A robot gripper closes its two fingers with one small gear between two opposed racks, and we need 100 of these gears a year. The racks are module 1 with a 20° pressure angle, their pitch lines lie 9 mm either side of the gear's axis, and they occupy the height from 0.5 to 6.5 mm above the shoulder of the driving hub; that hub offers a journal of 8 mm u8, 6 mm long, and the finger carriers pass 7.5 mm above the shoulder. The drive gives at most 1.5 N m, shared by both racks, and turns back and forth through about 267° in a dry room, with no regular greasing.

Pitch lines 9 mm from the axis and module 1 fix 18 teeth. That is just enough for a 20° hob to leave the roots without undercut.

Each rack takes 1.5 / (2 × 0.009) = 83 N. The gear is 6 mm wide, which leaves 1.5 mm below the carriers, and 5.5 mm of it meets the rack. Root stress is about 83 / (5.5 × 1 × 0.31) = 49 MPa, so wear decides the material rather than strength: 420 stainless steel, hobbed and then hardened.

The bore is 8 mm H7, ground after hardening. On the u8 journal it has 13 to 50 µm of interference, which carries the torque without a key or screw. A ring of 3.75 mm remains between bore and tooth roots. The teeth are 0.08 mm thinner than nominal, so that the mesh does not bind.

The model, in build123d:

```python
"""Pinion."""

import math
from build123d import *

GEAR_M = 1
PINION_TEETH = 18
GEAR_W = 6
BACKLASH = 0.08
PINION_BORE = 8
PINION_R = GEAR_M * PINION_TEETH / 2
Z = Vector(0, 0, 1)
PRESSURE = math.radians(20)

base, root, tip = PINION_R * math.cos(PRESSURE), PINION_R - 1.25 * GEAR_M, PINION_R + GEAR_M
involute = lambda r: math.tan(math.acos(base / r)) - math.acos(base / r)
half = lambda r: (math.pi * GEAR_M / 2 - BACKLASH) / (2 * PINION_R) + involute(PINION_R) - involute(max(r, base))
point = lambda r, s: (r * math.cos(half(r)), s * r * math.sin(half(r)))
radii = [base + (tip - base) * (k / 4) ** 2 for k in range(5)]
with BuildSketch() as tooth:
    with BuildLine():
        Spline(*(point(r, -1) for r in radii))
        ThreePointArc(point(tip, -1), (tip, 0), point(tip, 1))
        Spline(*(point(r, 1) for r in radii[::-1]))
        Polyline(point(base, 1), point(root - 1, 1), point(root - 1, -1), point(base, -1))
    make_face()
with BuildPart() as pinion:
    with BuildSketch():
        Circle(root)
        with PolarLocations(0, PINION_TEETH):
            add(tooth.sketch)
        Circle(PINION_BORE / 2, mode=Mode.SUBTRACT)  # H7
    extrude(amount=GEAR_W, dir=Z)

result = pinion.part
```
